At a robot's wrist the bend axis and the tool axis cross. This part sits on the crossing; measure from there, x toward the tool.

It swings between fork cheeks 46 mm apart. On one side, 17.5 mm out, is the bend reducer's output: 32 mm across, six M4 threads on 21 mm, a 3 mm dowel at 12 mm radius. On the other a 32 × 7 mm bearing lies from 14.5 to 21.5 mm out, and must be free to float endwise.

The tool motor's face is at x = −20: 30 mm pilot, two M4 on a 46 mm diagonal. Its shaft runs forward in a guard of 17.8 mm, with a 25.8 mm flange behind, to a reducer whose 40 mm collar spans x = 54 to 61 and is kept from turning by a 3 mm dowel in its rear face, at 17.5 mm radius. A barrel screws on over that with M3 on a 34.6 mm square. A set screw at x = 50 needs a key from the side. Two 3 mm leads enter through the bearing in a sleeve with a 28.4 mm head and go back to the motor.

Peak bending torque is 28 N m. Thirty a year.

Two drives meet here at right angles, so I start from a square block, 43 × 43 × 78 mm, machined from three sides and both ends. It leaves 1.5 mm to each cheek.

The bend reducer's screws can only be driven from inside. A 29 mm cross bore from the bearing's side gives access and later holds the cable sleeve. It stops 4.5 mm short of the output, and that wall is what the six M4 clamp. If the dowel alone carried 28 N m, it would press with 2,333 / (3 × 4) = 194 MPa, so I choose 7075-T6.

The bearing's seat is 7.3 mm deep, which gives it 0.3 mm to float.

Along the tool axis an 18 mm bore guides the guard, and widens to 26 mm ahead of x = 20. The collar is sunk 4 mm, so 3 mm stands out for the barrel to clamp. A 6.5 mm side hole reaches the set screw, and a 16 mm notch lets the leads out.

CAD program (CadQuery, mm):

```python
"""Wrist block."""

import math
import cadquery as cq

PITCH = {3: 0.5, 4: 0.7, 5: 0.8, 6: 1, 8: 1.25, 12: 1.75, 16: 1, 25: 1.5}
CLEARANCE = {3: 3.4, 4: 4.5, 5: 5.5, 6: 6.6, 8: 9, 12: 13.5}
lead_in = 0.5
dowel_l = {3: 8, 4: 10, 6: 16, 8: 20}  # half of a dowel lies in each piece
dowel_depth = {d: length / 2 + 0.2 for d, length in dowel_l.items()}


def circle_of(pcd, count, phase=0):
    """Points on a bolt circle."""
    turns = [math.radians(phase + 360 * k / count) for k in range(count)]
    return [(pcd / 2 * math.cos(a), pcd / 2 * math.sin(a)) for a in turns]


def polar(radius, angle):
    return circle_of(2 * radius, 1, angle)[0]


def corners_of(half_x, half_y, x=0, y=0):
    return [(x + half_x, y + half_y), (x - half_x, y + half_y), (x - half_x, y - half_y), (x + half_x, y - half_y)]


motor_50 = dict(pilot=30, pilot_h=2.5, pcd=46, screw=4, screws=2)
size_14 = dict(out_d=32, out_z=20.5, out_holes=circle_of(21, 6), out_screw=4, pin=3, pin_at=(12, 30))
size_11 = dict(back=-7, flange=40, hub_z=-15, pin=3)
collar_pin = polar(17.5, 45)  # a dowel keeps the size 11 housing from turning
line_w, line_depth = 2, 0.5  # zero marks that lie along a face
fork_r = 39
j5_seat = 38
bearing_float = 0.3
bearing_od = 32
bearing_w = 7
block_half, block_x = 21.5, (-20, 58)
block_cross, block_wall, block_bore, block_room, block_room_x = 29, 13, 18, 26, 20
cable_notch_w, cable_notch_end, cable_notch_floor = 16, 8, 4
j5_line = (fork_r + 1, fork_r + 9)
set_hole_d = 6.5  # reaches the cam's set screw
barrel_bolts = corners_of(17.3, 17.3)
j6_seat = block_x[1] + 3
guard_flange = 26
guard_flange_t = 1.5
guard_play = 0.2
guard_x = block_x[0] + motor_50["pilot_h"] + guard_play  # just ahead of the motor's pilot
cam_hub_x = j6_seat + size_11["hub_z"]
cam_set_x = cam_hub_x + 4


def top(z):
    """A face that looks up."""
    return cq.Plane((0, 0, z), (1, 0, 0), (0, 0, 1))


def bottom(z):
    """A face that looks down. Its y runs against the piece's."""
    return cq.Plane((0, 0, z), (1, 0, 0), (0, 0, -1))


def under(points):
    return [(x, -y) for x, y in points]


def front(x):
    """A face that looks toward +x. Its axes are the piece's y and z."""
    return cq.Plane((x, 0, 0), (0, 1, 0), (1, 0, 0))


def rear(x):
    """A face that looks toward -x. Its axes are the piece's -y and z."""
    return cq.Plane((x, 0, 0), (0, -1, 0), (-1, 0, 0))


def sunk(face, points, steps):
    """A round tool, given as (radius, depth) steps, at each point of a face."""
    profile = [(0, 0), *[(r, -depth) for r, depth in steps]]
    tool = cq.Workplane("XZ").polyline(profile).close().revolve(360, (0, 0), (0, 1)).val()
    return cq.Workplane(face).pushPoints(points).eachpoint(lambda loc: tool.moved(loc), True)


def drilled(face, points, d, depth):
    return cq.Workplane(face).pushPoints(points).circle(d / 2).extrude(-depth)


def seat(face, d, depth):
    """A bore with a lead-in."""
    return sunk(face, [(0, 0)], [(d / 2 + lead_in, 0), (d / 2, lead_in), (d / 2, depth), (0, depth)])


def tapped(face, points, size, depth):
    """A blind thread, drilled three pitches deeper."""
    core, floor = (size - PITCH[size]) / 2, depth + 3 * PITCH[size]
    return sunk(face, points, [(size / 2, 0), (size / 2, depth), (core, depth), (core, floor), (0, floor + 0.36 * core)])


def reamed(face, points, d, depth):
    """A blind H7 hole, drilled a little deeper."""
    core = d / 2 - 0.1
    return sunk(face, points, [(d / 2, 0), (d / 2, depth), (core, depth), (core, depth + 1), (0, depth + 1 + 0.36 * core)])


def dowelled(face, points, d):
    return reamed(face, points, d, dowel_depth[d])


def zero_line(face, start, end):
    """A shallow groove between two points along a face's x axis."""
    return cq.Workplane(face).center((start + end) / 2, 0).slot2D(end - start + line_w, line_w).extrude(-line_depth)


j5_output = j5_seat - size_14["out_z"]
motor_bolts = circle_of(motor_50["pcd"], motor_50["screws"], 45)

x0, x1 = block_x
side = cq.Plane((0, -block_half, 0), (1, 0, 0), (0, -1, 0))

block = (
    cq.Workplane("XY", origin=(x0, 0, 0))
    .box(x1 - x0, 2 * block_half, 2 * block_half, centered=(False, True, True))
    .edges("|X")
    .fillet(1)
)

# J5: the reducer's output on one side, the bearing on the other
block = (
    block.cut(seat(top(block_half), size_14["out_d"], block_half - j5_output))
    .cut(seat(bottom(-block_half), bearing_od, bearing_w + bearing_float))
    .cut(drilled(bottom(-block_half), [(0, 0)], block_cross, block_half + block_wall))
    .cut(drilled(top(j5_output), size_14["out_holes"], CLEARANCE[size_14["out_screw"]], j5_output - block_wall))
    .cut(drilled(top(j5_output), under([polar(*size_14["pin_at"])]), size_14["pin"], j5_output - block_wall))
    .cut(zero_line(bottom(-block_half), *j5_line))
)

# J6: the motor behind, the reducer's collar in front
block = (
    block.cut(seat(rear(x0), motor_50["pilot"], guard_x - x0))
    .cut(drilled(rear(x0), [(0, 0)], guard_flange, guard_x + guard_flange_t - x0))
    .cut(drilled(rear(x0), [(0, 0)], block_bore, -x0))
    .cut(tapped(rear(x0), under(motor_bolts), motor_50["screw"], 7))
    .cut(seat(front(x1), size_11["flange"], x1 - j6_seat - size_11["back"]))
    .cut(dowelled(front(j6_seat + size_11["back"]), [collar_pin], size_11["pin"]))
    .cut(drilled(front(x1), [(0, 0)], block_room, x1 - block_room_x))
    .cut(drilled(front(x1), [(0, 0)], block_bore, x1))
    .cut(tapped(front(x1), barrel_bolts, 3, 8))
    .cut(drilled(side, [(cam_set_x, 0)], set_hole_d, block_half))
)

# notch for the motor's cables
notch = (
    cq.Workplane(side)
    .center(x0, 0)
    .slot2D(2 * (cable_notch_end - x0), cable_notch_w)
    .extrude(cable_notch_floor - block_half)
)
block = block.cut(notch)

result = block
```
